Inside a surgical robot's boom, a crossbar ties the two side cheeks together near the head. It also anchors the motor leads and the end of the belly sheet.

Datum: the crossbar's centre; x along the boom, y across, z up.
- Cheeks: inner faces at y ±45; M4 screws through them at x ±8, z 0, reaching 6 mm in.
- Belly sheet: lies against the underside at z -6; M3 screws at x 0, y ±25.
- Lead clamp on top: M3 screws at x -7, y ±20, reaching 10 mm in.
- A moving rod passes overhead at y -35 to -29, as low as z 9.
- A snagged lead may tug with 100 N.
- Room along the boom: x ±20.
- Four a year.

The rod above and the belly sheet below leave 15 mm of height. I take 12 mm, from z -6 to 6, which keeps 3 mm free under the rod.

The bar is a plain block, 30 x 90 x 12 mm, milled from 6061 plate. The 90 mm length sets the distance between the cheeks, so both end faces are machined. Two M4 threads in each end, 16 mm apart, stop the cheeks from turning about a single screw, and 12 mm of thickness leaves 4 mm of metal above and below each thread.

The belly sheet and the lead clamp each get a pair of M3 holes tapped right through. That is simpler than blind holes, and the clamp's screws find 10 mm of thread, over three diameters, so a 100 N tug is no threat. The two pairs are offset by 7 mm along the boom and 5 mm across, so their screws don't meet.

The model, in CadQuery:

```python
"""Boom spacer."""

import cadquery as cq

BOOM_W = 110
BOOM_SIDE_T = 10
BOOM_IN = BOOM_W / 2 - BOOM_SIDE_T
SPACER_SCREW_XS = (264, 280)
CORD_GRIP_X = -7
CORD_GRIP_PITCH = 40
PITCH = {1.6: 0.35, 2: 0.4, 3: 0.5, 4: 0.7, 5: 0.8, 6: 1, 8: 1.25, 10: 1.5, 12: 1.75, 16: 2}


def tap(body, face, points, m, depth):
    """Blind tapped holes; the tap drill goes two pitches deeper."""
    return (
        body.faces(face)
        .workplane(origin=(0, 0, 0))
        .pushPoints(points)
        .cboreHole(m - PITCH[m], m, depth, depth + 2 * PITCH[m])
    )


SPACER_MID = sum(SPACER_SCREW_XS) / 2

spacer = cq.Workplane("XY").box(30, 2 * BOOM_IN, 12)
for face in ("<Y", ">Y"):
    # The screws sit symmetrically about the middle of the spacer
    spacer = tap(spacer, face, [(x - SPACER_MID, 0) for x in SPACER_SCREW_XS], 4, 8)

spacer = (
    spacer.faces(">Z")
    .workplane(origin=(0, 0, 0))
    .pushPoints([(0, s * 25) for s in (-1, 1)] + [(CORD_GRIP_X, s * CORD_GRIP_PITCH / 2) for s in (-1, 1)])
    .hole(3)
)

result = spacer
```
